- Carries the two hinged blades of a 584 mm drone propeller on its motor.
- Datum: the motor's top face, z = 0, on the rotor axis. Four M3 threads, 5.5 mm deep, lie on a 23 mm circle. The shaft's head stands up in the middle, 12.96 mm across and 2.5 mm high.
- Blade pins: 28 mm either side of the axis, pushed in from below. Seat 7.03 mm, head 9.6 x 1.2 mm, which may not stand below z = 0.
- Blades: root 18 mm across; the washer under it lies at z = 5. Each must fold at least 90° both ways and then meet a stop.
- A bridge joins the pins' upper ends, its underside at z = 12.6. It must seat on the pins alone.
- Loads: 1.7 kN outward per blade at 6,000 rpm, shared with the bridge; 2.6 N m peak torque.
- 1,800 a year, used in spray mist.

Balance and blade pull set this piece, so I mill it from 6061-T6 with every locating bore in one solid part. A 13 mm bore centres it on the shaft's head.

The bar is 15 mm wide and 5 mm thick, with a 24 mm square pad for the screws. The middle is milled down to 3.5 mm, so that M3 x 8 screws reach 4.5 mm into the 5.5 mm threads. The thinnest section is through a pin's hole and recess: (15 − 7) × 3.8 + (15 − 10) × 1.2 = 36.4 mm². With half the pull, 850 N, it sees 23 N/mm², and with all of it 47.

The pins press into 7.0 mm holes, with 10 x 1.2 mm recesses that take their heads flush.

Two posts, 5 x 13 mm, stand inboard of the blade roots with 2 mm of clearance and stop the blades at a little over 105° of fold. They end at z = 12.4, 0.2 mm short of the bridge.

The part in build123d (millimetres):

```python
"""Propeller hub."""

import math
from build123d import *

M3_CLEAR = 3.4
MOTOR_H = 35
SHAFT_HEAD_D = 13
BLADE_PIVOT = 28
ROOT_T = 6
SHIM_T = 0.5
WAVE_T = 0.6
PIN_D = 7
PIN_HEAD_H = 1.2
PIN_RECESS_D = 10
HUB_PCD, HUB_W, HUB_WEB, HUB_T, HUB_PAD = 23, 15, 3.5, 5, 24
HUB_POST_X, HUB_POST = 14.5, (5, 13)
BRIDGE_Z = MOTOR_H + HUB_T + 2 * SHIM_T + ROOT_T + WAVE_T
HUB_POST_H = BRIDGE_Z - MOTOR_H - 0.2  # the bridge seats on the pins, not on the posts
UP = (Align.CENTER, Align.CENTER, Align.MIN)


def polar(r, angle, across=0.0):
    """The point r along a ray at that angle, and so far to the ray's left."""
    c, s = math.cos(math.radians(angle)), math.sin(math.radians(angle))
    return (r * c - across * s, r * s + across * c)


def on_square(pcd):
    return [polar(pcd / 2, a) for a in (45, 135, 225, 315)]


HUB_SCREWS = on_square(HUB_PCD)

with BuildPart() as hub:
    with BuildSketch() as plan:
        SlotCenterToCenter(2 * BLADE_PIVOT, HUB_W)
        Rectangle(HUB_PAD, HUB_PAD)
        fillet([v for v in plan.vertices() if abs(abs(v.Y) - HUB_PAD / 2) < 0.01], 2.2)
        fillet([v for v in plan.vertices() if abs(abs(v.Y) - HUB_W / 2) < 0.01 and abs(v.X) < BLADE_PIVOT - 1], 2.1)
    extrude(amount=HUB_T)
    with BuildSketch(Plane.XY.offset(HUB_T)):
        with Locations((HUB_POST_X, 0), (-HUB_POST_X, 0)):
            SlotOverall(HUB_POST[1], HUB_POST[0], rotation=90)
    extrude(amount=HUB_POST_H - HUB_T)
    with Locations((0, 0, HUB_WEB)):
        Box(2 * HUB_POST_X - HUB_POST[0], 2 * HUB_PCD, HUB_T, align=UP, mode=Mode.SUBTRACT)
    Hole(SHAFT_HEAD_D / 2)
    with Locations(*HUB_SCREWS):
        Hole(M3_CLEAR / 2)
    with Locations((BLADE_PIVOT, 0), (-BLADE_PIVOT, 0)):
        Hole(PIN_D / 2)
        Hole(PIN_RECESS_D / 2, PIN_HEAD_H)

result = hub.part
```
